This short shaft takes power from a gear and passes it to a belt pulley that drives a model helicopter's tail rotor. It turns at 18,200 rpm and carries up to 0.01 N·m, with about 10 N of belt pull.

Heights are from the middle of the gear, up toward the pulley:
- acetal gear, bore 3.5 mm, from −1.5 to 1.5
- lower bearing, bore 2 mm, from −4.4 to −1.9
- upper bearing, bore 3 mm, from 3.2 to 5.7
- aluminium pulley and its loose flange, bore 2.5 mm, from 6.33 to 11.53

The lower bearing and the gear are already in their housing when the shaft comes down from the pulley's side. The upper bearing and the pulley follow. Neither gear nor pulley may slip, and there is no room for screws. 2,000 a year.

Everything goes on from the ends, so the shaft is thickest at the gear and steps down both ways. It is turned from 42CrMo4 bar, 16.3 mm long.

The gear's seat is knurled to 3.58 mm for a 3.5 mm bore, and the pulley's to 2.53 mm for 2.5 mm. The knurls bite into acetal and aluminium and carry the torque without screws. Torsion at the pulley is only 16 × 10 / (π × 2.5³) = 3.3 MPa. The belt's 10 N pulls 4 mm above the middle of the upper bearing and bends the 3 mm journal there to 32 × 40 / (π × 3³) = 15 MPa, which is also little for this steel.

The shoulders at −1.9 and 3.2 mm meet the two bearings' inner rings, and the step at 6.33 mm stops the pulley. The lower journal is 2.005 mm, tight in its bearing. The upper is 3.0 mm, a push fit, so that bearing can go on once the shaft is in, before the pulley. The shaft ends 0.3 mm beyond the loose flange, and small chamfers lead the parts on.

CAD program (build123d, mm):

```python
"""Countershaft. Lower journal, knurled gear seat, upper journal and knurled pulley seat"""

from build123d import *

GRIP_FIT = 0.03
MODULE = 0.4
MAIN_TEETH = 120
TAIL_TEETH = 28
GEAR_Z = 60
GEAR_W = 3
COUNTER_X = MODULE * (MAIN_TEETH + TAIL_TEETH) / 2
GEAR_SEAT = 3.5
PULLEY_W = 3
PULLEY_BORE = 2.5
FLANGE_T = 0.6
FLANGE_HUB = (4, 1.6)
COUNTER_FOOT_Z = (-7, -2.5)
COUNTER_JOURNAL = 3.2
BOOM_ROOT = (64.6, 72.4)
BOOM_RISE = 4
BOOM = Pos(BOOM_ROOT[0], 0, BOOM_ROOT[1]) * Rot(0, -BOOM_RISE, 0)
COUNTER = Pos(COUNTER_X, 0, GEAR_Z + GEAR_W / 2) * Rot(0, -BOOM_RISE, 0)  # square to the boom, so that the belt runs in its pulley's plane
PULLEY_Z = (COUNTER.inverse() * BOOM).position.Z
TAIL_SHAFT_D = 2
TAIL_BEARING_FLANGE = (7.2, 0.6)
SLIDER_BEARING = (3, 6, 2.5)
JOURNAL_FIT = 0.005


def half_section(points):
    """The (radius, z) outline of a turned shape."""
    with BuildSketch(Plane.XZ) as section:
        Polygon(*points, align=None)
    return section.sketch


COUNTER_SHOULDER, PULLEY_SEAT_Z = COUNTER_FOOT_Z[1] + TAIL_BEARING_FLANGE[1], (PULLEY_Z - PULLEY_W / 2 - FLANGE_T, PULLEY_Z + PULLEY_W / 2 + FLANGE_HUB[1] + 0.3)

low, seat, high, top = (TAIL_SHAFT_D + JOURNAL_FIT) / 2, GEAR_SEAT / 2 + 0.04, SLIDER_BEARING[0] / 2, (PULLEY_BORE + GRIP_FIT) / 2
z0, z1, z2, z3, z4 = COUNTER_FOOT_Z[1] - 2, COUNTER_SHOULDER, COUNTER_JOURNAL, *PULLEY_SEAT_Z
with BuildPart() as shaft:
    revolve(half_section([(0, z0), (low - 0.2, z0), (low, z0 + 0.2), (low, z1), (seat - 0.3, z1), (seat, z1 + 0.3), (seat, z2), (high, z2), (high, z3), (top, z3), (top, z4 - 0.2), (top - 0.2, z4), (0, z4)]), Axis.Z)

result = shaft.part
```
